At the end of a nylon link, this block lets a yoke that holds a limp arm's wrist swivel about an upright axis, on two flanged ball bearings, 8 x 16 x 5 mm with 1.1 mm flanges. From the point where that axis meets the block's top, the yoke's underside lies 1.9 mm up, and the link's upright end face stands 30 mm to one side, 42 mm wide and from 3.7 to 43.7 mm down, with solid nylon for two 4.2 x 38 mm tapping screws, 27 mm apart at 27.7 mm down, that must reach 14 mm in. The wrist weighs on the yoke with 15 N and can push it sideways with 65 N, 74 mm above the block, and two blocks are needed a year.

The wrist pushes well above the block, so the two bearings should stand far apart. A 47 mm tall block puts their middles 44.2 mm apart, and the upper one then carries 65 × (75.4 + 44.2) / 44.2 = 176 N. The height also suits a stock 50 mm shoulder screw: 47 mm, two 1.1 mm flanges, a 0.5 mm shim and 0.3 mm of float.

One 16 mm bore, reamed right through, keeps both bearings in line. That calls for metal: 6061-T6, milled from a plain block of 46 x 40 mm.

The screws pass beside the bore from the far side. Counterbores 22 mm deep leave 24 mm under their heads, so 38 − 24 = 14 mm reaches into the link. Only 1.25 mm of wall parts counterbore and bearing bore, but that is at mid-height, away from both bearings.

The model, in CadQuery:

```python
"""Wrist block. Under the wrist's yoke; the origin is on its top."""

import math
import cadquery as cq

LEAD_IN = 0.4
B688 = (8, 16, 5)
DRUMS = {"top": (0, 1035), "middle": (0, 630), "low": (1, 492)}  # post, height
OUTER_Z = 150
LOW_RISE = 18
LIMB_LEAN = 3
UPPER_ARM = 344
JOINT_HALF = 29
HUB_H = 33
FLANGE_T, SHIM_T, END_FLOAT = 1.1, 0.5, 0.3  # flanged bearing F688
GAP = FLANGE_T + SHIM_T + END_FLOAT
LIMB_Z = DRUMS["top"][1] + OUTER_Z - HUB_H - GAP - JOINT_HALF
WRIST_BLOCK_H = 47
YOKE_DROP = 72
WRIST_BLOCK, WRIST_BLOCK_SCREWS = (-30, 16, 20), (-13.5, 13.5)
WRIST_BLOCK_GRIP = 24


def cos(degrees):
    return math.cos(math.radians(degrees))


LOW_SCREW_Z = LOW_RISE + 16
LIMB_ELBOW_Z = LIMB_Z - UPPER_ARM * cos(LIMB_LEAN)
BLOCK_TOP = LIMB_ELBOW_Z - YOKE_DROP - GAP
WRIST_BLOCK_SCREW_Z = DRUMS["low"][1] + OUTER_Z + LOW_SCREW_Z - BLOCK_TOP

x0, x1, side = WRIST_BLOCK
end = (
    cq.Workplane("XY")
    .box(x1 - x0, 2 * side, WRIST_BLOCK_H, centered=(False, True, False))
    .translate((x0, 0, -WRIST_BLOCK_H))
    .edges("|Z")
    .fillet(2)
)

# Reamed through for two flanged bearings 8 x 16 x 5.
end = end.faces(">Z").workplane(origin=(0, 0, 0)).hole(B688[1])
# A chamfer at each mouth of the bore.
end = end.edges("%CIRCLE").edges(cq.selectors.RadiusNthSelector(-1)).chamfer(LEAD_IN)

end = (
    end.copyWorkplane(cq.Workplane("YZ", origin=(x1, 0, WRIST_BLOCK_SCREW_Z)))
    .pushPoints([(y, 0) for y in WRIST_BLOCK_SCREWS])
    .cboreHole(4.5, 8.5, x1 - x0 - WRIST_BLOCK_GRIP)
)

result = end
```
